Three phase leads, each 2 mm over the insulation, pass from a motor's winding up into its terminal box. They go through a round-ended window, 24 x 8 mm, with bare metal edges. We need something that keeps them apart and off the metal for the motor's life, with vibration, oil mist and a housing that runs at 115 °C.

Measure down from the box's inner floor. The floor is 4 mm thick, then comes a 1.6 mm gap, then the housing's wall, which ends 11.1 mm down. The leads run in a row, 8 mm apart. Fitting is by hand from inside the box, before the lugs are crimped on. On the floor, the foot of a partition begins 6.4 mm from the window's centreline. Quantity: 3,000 a year.

One block of hydrogenated nitrile rubber (HNBR) can line both windows and space the leads. It stands oil and about 150 °C; plain nitrile is good for only about 100 °C in long service, 15 °C too little here, and would harden and lose its grip. Its body is 11 mm long, so it runs through the floor and the housing's wall and ends about level with the wall's inside. There the leads leave it nearly 3 mm from the metal.

The body is 24.3 x 8.3 mm in a 24 x 8 mm window, and that 0.3 mm of squeeze holds it without a fastener. A 0.8 mm chamfer at the lower end starts it into the hole. On top a flange of 28 x 12 mm, 2 mm thick, stops it on the floor. It reaches 6 mm from the centreline and so stays clear of the partition.

Three 2.2 mm holes at 8 mm pitch let the leads be threaded by hand. They are slightly loose, so the part guards the leads but doesn't seal round them. It is pressed in a mould that parts under the flange, where the outline steps in.

CAD program (build123d, mm):

```python
"""Lead grommet. Origin: under its flange. It lines the window through box and housing."""

from build123d import *

WINDOW_L = 24
WINDOW_W = 8
LEAD_PITCH = 8
PHASE_LEAD_D = 2

with BuildPart() as grommet:
    with BuildSketch():
        SlotOverall(WINDOW_L + 4, WINDOW_W + 4)
    extrude(amount=2)
    with BuildSketch():
        SlotOverall(WINDOW_L + 0.3, WINDOW_W + 0.3)
    extrude(amount=-11)
    chamfer(grommet.edges().group_by(Axis.Z)[0], 0.8)
    with GridLocations(LEAD_PITCH, 0, 3, 1):
        Hole(PHASE_LEAD_D / 2 + 0.1)

result = grommet.part
```
